This is the rearmost cross member of a field robot's frame. It holds plastic sheets that hang behind the machine, and the rear end of an equipment platform.

Requirements, measured from the member's middle, left positive:

- It fits between two 30 mm square side rails of weldable aluminium, inner faces 550 mm apart, with its top level with theirs and its rear face level with their ends.
- The sheets lie on its rear face. They have holes for M5 screws at −260, −130, −60, +100 and +260 mm, 15 mm below the top. They are changed in the field, from behind only.
- Two 30 mm square aluminium uprights stand on top at ±110 mm, each loading it with up to 250 N.
- Mud, rain and washing.
- 20 a year.

From behind, nobody can hold a nut inside a closed member, so the threads must be part of it. A 2 mm wall would hold only two and a half turns of M5. I drill five 7 mm holes with a countersunk mouth, which take flush rivet nuts, and the sheets lie flat over them.

The member is 30 mm square tube in 6061-T6, sawn to 550 mm, so it can be welded flush between the rails. 250 N on an upright, 165 mm from the rail, gives 41 N m. The plain tube has 1.91 cm³, which makes 22 MPa, so the 2 mm wall is enough.

The holes sit at mid-height of the rear wall. Vertical bending hardly stresses the tube there, so they cost little strength.

The model, in CadQuery:

```python
"""Curtain tube."""

import cadquery as cq

RIVET_HOLE = 7
RIVET_SINK = 1
TUBE, WALL, TUBE_R = 30, 3, 2
LIGHT_WALL = 2  # this tube's wall; WALL only sets how deep the rivet holes are drilled
RAIL_Y = 290
CROSS_L = 2 * RAIL_Y - TUBE
CURTAIN_SCREW_Y, TRAILING_SCREW_Y = (-60, 100, 260), (-260, -130)

CURTAIN_TUBE_SEATS = [(y, 0) for y in TRAILING_SCREW_Y + CURTAIN_SCREW_Y]
SEAT_FACE = cq.Plane(origin=(-TUBE / 2, 0, 0), xDir=(0, 1, 0), normal=(-1, 0, 0))

bore = cq.Workplane("XY").box(TUBE - 2 * LIGHT_WALL, CROSS_L, TUBE - 2 * LIGHT_WALL)

tube = (
    cq.Workplane("XY")
    .box(TUBE, CROSS_L, TUBE)
    .edges("|Y")
    .fillet(TUBE_R)
    .cut(bore)
    # Countersunk holes for rivet nuts
    .copyWorkplane(cq.Workplane(SEAT_FACE))
    .pushPoints(CURTAIN_TUBE_SEATS)
    .cskHole(RIVET_HOLE, RIVET_HOLE + 2 * RIVET_SINK, 90, depth=WALL + 1)
)

result = tube
```
